Inside an outdoor meter socket, the house's earth wire has to be clamped to a bare galvanised steel strap, 3.04 mm thick, that earths the box. The strap has an M5 tapped hole 8 mm from its upright end edge, and the wire, copper or aluminium from 14 to 2 AWG (1.6 to 7.4 mm across), comes up from the floor parallel to that edge. Tightening the wire must not swing the lug round on the strap; the box's back is 5 mm behind the strap, a wire leg stands 11.5 mm from the hole's axis, measured along the end edge, and 100,000 lugs are needed a year.

One extruded section can hold the wire, lie on the strap and hook over its end, so I extrude 6061-T6, saw it into 14 mm lengths and drill two holes. Tin plating suits both wire metals and the zinc on the strap.

The wire's hole comes straight from the die. At 8 mm it takes the 7.4 mm wire with 0.6 mm to spare, and the 13 mm wide block leaves 2.5 mm of wall each side. Above the hole there are 8 mm of metal for an M6 set screw's thread.

A 4 mm tongue takes the fixing screw through a 5.5 mm hole. With that single screw the lug could turn as the wire is tightened. The block therefore reaches 3.04 mm down past the strap's end, 0.5 mm away from it, and this heel meets the edge after a few degrees. It finishes flush with the strap's rear face, so the gap behind stays open.

CAD program (OpenSCAD, mm):

```openscad
// Ground lug.

$fn = 96;

M5_HOLE = 5.5;
M6 = 6;
BRIDGE_T = 3.04;
DIE_R = 0.5;
GROUND_W = 13;
GROUND_L = 14;
GROUND_H = 19;
GROUND_TONGUE = 4;
GROUND_X = 15;
GROUND_HOLE = 8;
GROUND_HOLE_Z = 7;

eps = 0.01;

module ground_section() {
    difference() {
        // rounds the outer and the inner corners
        offset(r = -DIE_R) offset(r = 2 * DIE_R) offset(delta = -DIE_R)
            union() {
                // its heel laps the end of the strap, BRIDGE_T thick, and takes the set screw's torque
                translate([GROUND_X - GROUND_W / 2, -BRIDGE_T])
                    square([GROUND_W, GROUND_H + BRIDGE_T]);
                translate([-GROUND_W / 2, 0])
                    square([GROUND_X + GROUND_W / 2, GROUND_TONGUE]);
            }
        translate([GROUND_X, GROUND_HOLE_Z])
            circle(d = GROUND_HOLE);
    }
}

module lug() {
    difference() {
        rotate([90, 0, 0])
            linear_extrude(height = GROUND_L, center = true)
                ground_section();
        translate([0, 0, -eps])
            cylinder(d = M5_HOLE, h = GROUND_TONGUE + 2 * eps);
        translate([GROUND_X, 0, GROUND_HOLE_Z])
            cylinder(d = M6, h = GROUND_H - GROUND_HOLE_Z + eps);
    }
}

lug();
```
